Inside a servo motor, the front ball bearing must be pulled forward against a cover so that it can't shift under 98 N of thrust either way, on top of a steady 130 N forward. Design the piece behind it that does this.

Datum is the rear face of the bearing's hub. The bearing, 62 outside, stands 2.65 proud of it. The inner ring is 40 across and turns; the seal beside it stands still but is soft, so press only on the outer ring, outside 54. Three M5 screws arrive from the front on an 88 circle at 30°, 150° and 270°, and reach 5.65 past the datum. Two 4 mm dowels at radius 37, 210° and 330°, go into the hub's casting and should stay with your piece, because it can't be reached once the motor is closed.

You have a radius of 55 and 8 of depth before the winding. We build 20,000 motors a year, one in each.

The piece is nut and clamp in one, so it needs strong threads in little depth. Steel S355, 6 thick, gives the M5 screws 5.5 of thread and still leaves 1.8 to the winding's room limit. It is blanked and its bore pierced in one die, then recessed, drilled, tapped and reamed, and zinc plated. The screw and dowel holes are drilled because punches of about 4 would break in 6 of this steel.

The outline is an 84 disc with three ears of 9 radius round the screws, which reach 53 from the axis. A plain disc of that radius would only add steel.

A recess 62.2 across and 2.5 deep takes the proud end of the bearing. It is 0.15 shallower than the bearing stands out, so the screws spring the plate and it grips before it can touch the hub. The 54 bore leaves the seal and inner ring free.

The dowel holes are 0.02 under size, so the dowels stay pressed in and keep the threads in line.

CAD program (CadQuery, mm):

```python
"""Bearing retainer. Z = 0 is its front face, with the recess, 0.15 behind the hub's rear face; Z runs rearward."""

from math import cos, hypot, radians, sin
import cadquery as cq

CLAMP_CIRCLE = 88
CLAMP_ANGLE = 30
CLAMP_M = 5
FRONT_BEARING = (30, 62, 16, 40)
RETAINER_T, RETAINER_BORE, RETAINER_D, RETAINER_EAR, RETAINER_RECESS, RETAINER_RECESS_D = 6, 54, 84, 9, 2.5, FRONT_BEARING[1] + 0.2
DOWEL_R = 37
DOWEL_D = 4
DOWEL_PRESS = 0.02


def polar(radius, angle):
    return radius * cos(radians(angle)), radius * sin(radians(angle))


def circle_of(diameter, count, first=0):
    return [polar(diameter / 2, first + k * 360 / count) for k in range(count)]


CLAMP_HOLES = circle_of(CLAMP_CIRCLE, 3, CLAMP_ANGLE)
DOWEL_HOLES = [polar(DOWEL_R, CLAMP_ANGLE + angle) for angle in (180, 300)]


def ear_corner(edge):
    c = edge.Center()
    return abs(hypot(c.x, c.y) - RETAINER_D / 2) < 0.01 and abs(c.y) > 0.01


ears = (
    cq.Workplane("XY")
    .polarArray(CLAMP_CIRCLE / 2 - RETAINER_EAR, CLAMP_ANGLE, 360, 3)
    .slot2D(4 * RETAINER_EAR, 2 * RETAINER_EAR)
    .extrude(RETAINER_T)
)
recess = cq.Workplane("XY").circle(RETAINER_RECESS_D / 2).extrude(RETAINER_RECESS)

retainer = (
    cq.Workplane("XY")
    .circle(RETAINER_D / 2)
    .extrude(RETAINER_T)
    .union(ears)
    .edges("|Z")
    .filter(ear_corner)
    .fillet(3)
    .faces(">Z")
    .workplane(origin=(0, 0, 0))
    .hole(RETAINER_BORE)
    .pushPoints(CLAMP_HOLES)
    .hole(CLAMP_M)
    .pushPoints(DOWEL_HOLES)
    .hole(DOWEL_D - DOWEL_PRESS)
    .cut(recess)
)

result = retainer
```
